Please design the fixed anchor for a belt tensioner. Three of our laser cutter's toothed belts each have an idler in a sliding fork. An M5x50 hexagon screw, its head in the fork, pulls the fork away from the belt; your piece holds the other end of that screw.

Measure x from the idler's nominal axis, away from the belt, and z from the mounting face. The jack screw lies at y = 0, z = 15.6, and its tip is at x = 73 in the nominal position. The fork moves 5 mm either way, and its foot then comes as far as x = 60. The mounting face has two M5 threads at x = 65, y = ±7, and takes screws from above.

Allow 450 N of pull toward the belt. Room: x up to 75, 40 mm across, 28 mm high. The yearly need is 900.

A small upright block does the job: two screws down through it and one thread across. I mill it from 6061-T6, drill and tap the cross hole in a jig, and anodise it.

The block is 10 mm thick and centred on the mounting screws, so its face is at x = 60, where the fork's foot just reaches it. The M5 thread is then two diameters long. With the fork 5 mm nearer the belt, the screw's tip is at 68 and still holds 8 mm of thread.

The mounting holes are 5.5 mm. Between each of them and the jack thread 1.75 mm of metal remains, so the cross hole is drilled in a jig.

The pull tries to tip the block about its front edge: 450 x 15.6 / 5 = 1,400 N, or 700 N on each M5 screw, well within a normal preload. The block is 35 mm wide and 24 mm high.

The model, in FreeCAD:

```python
"""Tension block. Its origin lies on the mounting face, midway between the two mounting screws: x = 65 in the brief."""

import FreeCAD as App
import Part
from FreeCAD import Vector

RIGHT = Vector(1, 0, 0)
AXLE_H = 15.6
FORK_W = 35
TENSION_SCREWS = [(65, -7), (65, 7)]
FORK_H = 24


def make_tension_block():
    block = Part.makeBox(10, FORK_W, FORK_H, Vector(-5, -FORK_W / 2, 0))
    uprights = [e for e in block.Edges if e.BoundBox.ZLength > FORK_H / 2]
    block = block.makeFillet(1, uprights)
    holes = [Part.makeCylinder(5.5 / 2, FORK_H, Vector(0, v, 0)) for _, v in TENSION_SCREWS]
    holes.append(Part.makeCylinder(5 / 2, 10, Vector(-5, 0, AXLE_H), RIGHT))  # M5 jack screw
    return block.cut(holes)


result = make_tension_block()
Part.show(result)
```
